A horizontal slot runs round our delivery robot for its two safety lidars. At the two corners without a lidar we look straight into the works. Please close it there; the two corners are alike under a half turn, so 100 a year.

Coordinates are from the robot's centre, front at -y. The slot's floor is at 173 mm and its roof at 216 mm; the roof panel is 3 mm thick. The front wall of the slot ends at x = -225, its face at y = -350. The rear wall begins at x = -165, its inner face at y = 347. The lidar stands at (-216, 350), 84 mm in diameter. It must see forward along the side, up to a ray through its centre that spreads outward by 10°.

The tyre's outer face is at x = -265, and when raised it reaches 190 mm high. The covers end at x = -297, and the bumper below them at x = -312. The floor panel is in two halves, which slide out forward and backward for service. No load, but it is in plain view.

The slot needs a continuous skin that never crosses the lidar's last ray. I use one strip of 3 mm ABS, laser-cut flat, hot-bent at three places and painted.

From the front wall it runs on to the corner, turns 90° and follows the side at x = -288. Where the ray comes in from outside, it bends by 10° and lies along it. That keeps the view open and still clears the raised tyre. A last bend of 12° takes it inboard, past the lidar with 9 mm of air, to end behind the rear wall.

The strip is 42.5 mm high and starts 0.5 mm above the floor, so the floor panel slides out under it. It hangs from the roof: three 16 mm tabs stand in slots there and are bonded. They also hold the hot-bent shape true.

The model, in build123d:

```python
"""Slot liner. Closes the slot at the blind corner and over the wheel, and turns in before the far lidar, which so sees 260 degrees. What stays in shadow outside the bumper is 27 mm wide at most: no leg fits in it."""

import math
from build123d import *

WALL = 3
SLOT_Z = 173
BAND_Z = 216
HALF_GAP = 0.5  # between the front wall's end and the liner
SLOT_WALL_Y, SLOT_WALL_X = 350, (-225, 165)
LINER_X, LINER_R = 288, 12
LINER_ANGLE, LINER_KNEE_Y = 10, 110  # beside the wheel the liner follows the far lidar's last ray, 3 mm clear of the raised tyre
LINER_END = (161, 345.5)  # behind the other slot wall, 9 mm clear of the lidar
SLOT_TAB = 16
LINER_TAB_X = -255
SLOT_WALL_Z = SLOT_Z + 0.5  # the floor panel's halves slide out under walls and liners
LIDAR_AT = (216, -350)


def tan(angle):
    return math.tan(math.radians(angle))


def last_ray(y):
    """How far from the middle the rear lidar's last ray passes at y."""
    return LIDAR_AT[0] + (-LIDAR_AT[1] - y) * tan(LINER_ANGLE)


def folded(points, radius, t):
    """The section of a strip of thickness t along a middle line, with bends of an inside radius."""
    with BuildSketch() as section:
        with BuildLine():
            middle = FilletPolyline(*points, radius=radius + t / 2)
            offset(middle, amount=t / 2, side=Side.BOTH, kind=Kind.ARC)
        make_face()
        for end, near in ((points[0], points[1]), (points[-1], points[-2])):
            with Locations(Location(end, math.degrees(math.atan2(end[1] - near[1], end[0] - near[0])))):
                Rectangle(t, 1.5 * t, align=(Align.MIN, Align.CENTER), mode=Mode.SUBTRACT)
    return section.sketch


LINER_TURN_Y = -LIDAR_AT[1] - (LINER_X - LIDAR_AT[0]) / tan(LINER_ANGLE)
LINER_LINE = [(SLOT_WALL_X[0] - HALF_GAP, WALL / 2 - SLOT_WALL_Y), (WALL / 2 - LINER_X, WALL / 2 - SLOT_WALL_Y), *[(WALL / 2 - last_ray(y), y) for y in (LINER_TURN_Y, LINER_KNEE_Y)], (-LINER_END[0], LINER_END[1])]
LINER_FLANK, LINER_SLANT = Line(*LINER_LINE[2:4]), Line(*LINER_LINE[3:])
LINER_TABS = [Pos(LINER_TAB_X, LINER_LINE[0][1])] + [Location(run @ part, run.tangent_angle_at(0)) for run, part in ((LINER_FLANK, 0.5), (LINER_SLANT, 0.7))]

with BuildPart() as liner:
    with BuildSketch(Plane.XY.offset(SLOT_WALL_Z)):
        add(folded(LINER_LINE, LINER_R, WALL))
    extrude(amount=BAND_Z - SLOT_WALL_Z)
    with BuildSketch(Plane.XY.offset(BAND_Z)), Locations(*LINER_TABS):
        Rectangle(SLOT_TAB, WALL)
    extrude(amount=WALL)

result = liner.part
```
